Inside a disinfection robot, drips from tank fittings, a pump and an air filter must be caught above a flat steel platform and led to one drain, without a drop reaching the electronics below. With x forward from the platform's centre, liquid can fall from x = -160 to 190 mm and up to 97 mm to either side, and as far out as y = 106.5 under the tank's drain cock, whose 26 mm square body and the 33 mm flange of its welded socket are centred at (-114, 90); the drain fitting needs a 24 mm hole at (20, 72) and has a 32 mm flange that seals on the inner floor. The room is 211 mm wide between a shelf's legs and ends 205 mm ahead of centre, two cable collars, 21 mm across and 15 mm high on 26 mm flanges, stand at (-124, ±114), a cup hangs 6.2 mm above the platform, and 1,000 a year are to be made.

The tray has to be wide, shallow and free of joints, and it carries almost nothing. Vacuum-formed ABS suits that: one cheap hollow tool makes the whole basin, and the material stands dilute disinfectant. An injection mould of this area would cost far more for the same 1,000 pieces.

It measures 400 x 208 mm, which leaves 1.7 mm to each shelf leg and covers every drip point but those under the drain cock. The rim's rounded edge leads liquid inward only up to 100 mm from the centre line; the cock's outer edge stands 3 mm beyond that, and from a flat rim its drops could run off beside a cable collar. The flange of the cock's socket reaches 106.5 mm, and a drop from there would miss a plain rim altogether and could land on the collar, beside the cables.

Under the cock, the rim therefore reaches out to y = 110 over a length of 50 mm, and rises outward at 15 degrees, so that drops run into the basin. This edge ends 3.5 mm beyond the flange, and 8.5 mm past it at either end. It lies behind the shelf's legs and passes more than 5 mm above the collar. Of the collar's 18 mm mouth it leaves 13 mm open, enough for the 6 mm cable loom, which leans outward there. The floor is 2 mm thick, so the hanging cup clears it by about 4 mm.

The height is 22 mm, and 24.5 mm at the raised edge, which opens upward like the basin and so leaves the same tool. The sides slope 10 degrees, which releases the part from its tool and also makes the basin narrower at the bottom. The collars therefore stand beside it, under the 6 mm rim, and the tray need not be notched. The rim stiffens the edge, and generous radii at floor and rim keep the sheet from thinning there.

The outlet is drilled after forming, because its position must match the platform's hole.

The part in build123d (millimetres):

```python
"""Drip tray."""

import math
from build123d import *

CUT = Mode.SUBTRACT


def lean(height, angle=1):
    """How far a wall with that draft or slope moves over its height."""
    return height * math.tan(math.radians(angle))


TRAY_X, TRAY_Y, TRAY_H, TRAY_WALL, TRAY_RIM = 400, 208, 22, 2, 6
DRAIN_AT = (20, 72)
OUTLET_D = 24
# Under the tank's drain cock the rim reaches out to CATCH_Y, and rises from CATCH_FOLD at this angle
CATCH_X, CATCH_L, CATCH_FOLD, CATCH_Y, CATCH_RISE = -114, 50, 100.5, 110, 15


def rod(d, z0, z1, at=((0, 0),), mode=Mode.ADD):
    """Upright cylinders from z0 to z1."""
    with Locations(*[(x, y, (z0 + z1) / 2) for x, y in at]):
        Cylinder(d / 2, abs(z1 - z0), mode=mode)


def bore(d, z0, z1, at=((0, 0),)):
    rod(d, z0, z1, at, CUT)


def block(x0, x1, y0, y1, z0, z1, mode=Mode.ADD):
    with Locations(((x0 + x1) / 2, (y0 + y1) / 2, (z0 + z1) / 2)):
        Box(abs(x1 - x0), abs(y1 - y0), abs(z1 - z0), mode=mode)


def slab(w, h, r, z0, z1, draft=0, at=(0, 0), mode=Mode.ADD):
    """A rounded rectangle drawn at z0 and extruded to z1; with draft it narrows on the way."""
    extrude(rounded(w, h, r, Pos(*at, z0)), z1 - z0, taper=draft, mode=mode)


def rounded(w, h, r, place):
    with BuildSketch(place) as section:
        RectangleRounded(w, h, r)
    return section.sketch


def tray_form(depth):
    """The drip tray's basin, that deep under its outer face, running on above the rim."""
    with BuildPart() as basin:
        inset = 2 * (TRAY_RIM + lean(TRAY_H, 10) + depth - lean(depth, 10))
        slab(TRAY_X - inset, TRAY_Y - inset, 20 - depth, depth, TRAY_H + depth, -10)
        fillet(basin.edges().group_by(Axis.Z)[0], 7 - depth)
    return basin.part


with BuildPart() as tray:
    add(tray_form(0))
    block(-TRAY_X / 2, TRAY_X / 2, -TRAY_Y / 2, TRAY_Y / 2, TRAY_H - TRAY_WALL, TRAY_H)
    add(tray_form(TRAY_WALL), mode=CUT)
    for z, radius in ((TRAY_H - TRAY_WALL, 3), (TRAY_H, 3 + TRAY_WALL)):
        rim = tray.faces().filter_by(Plane.XY).filter_by_position(Axis.Z, z - 0.1, z + 0.1)[0]
        fillet(rim.inner_wires()[0].edges(), radius)
    # The raised edge takes the place of the flat rim, and passes over the cable collar
    start, rise = CATCH_X - CATCH_L / 2, lean(CATCH_Y - CATCH_FOLD, CATCH_RISE)
    block(start, start + CATCH_L, CATCH_FOLD, CATCH_Y, 0, 2 * TRAY_H, CUT)
    with BuildSketch(Plane.YZ.offset(start)):
        Polygon((CATCH_FOLD, TRAY_H - TRAY_WALL), (CATCH_Y, TRAY_H - TRAY_WALL + rise), (CATCH_Y, TRAY_H + rise), (CATCH_FOLD, TRAY_H), align=None)
    extrude(amount=CATCH_L)
    bore(OUTLET_D, 0, TRAY_WALL, [DRAIN_AT])

result = tray.part
```
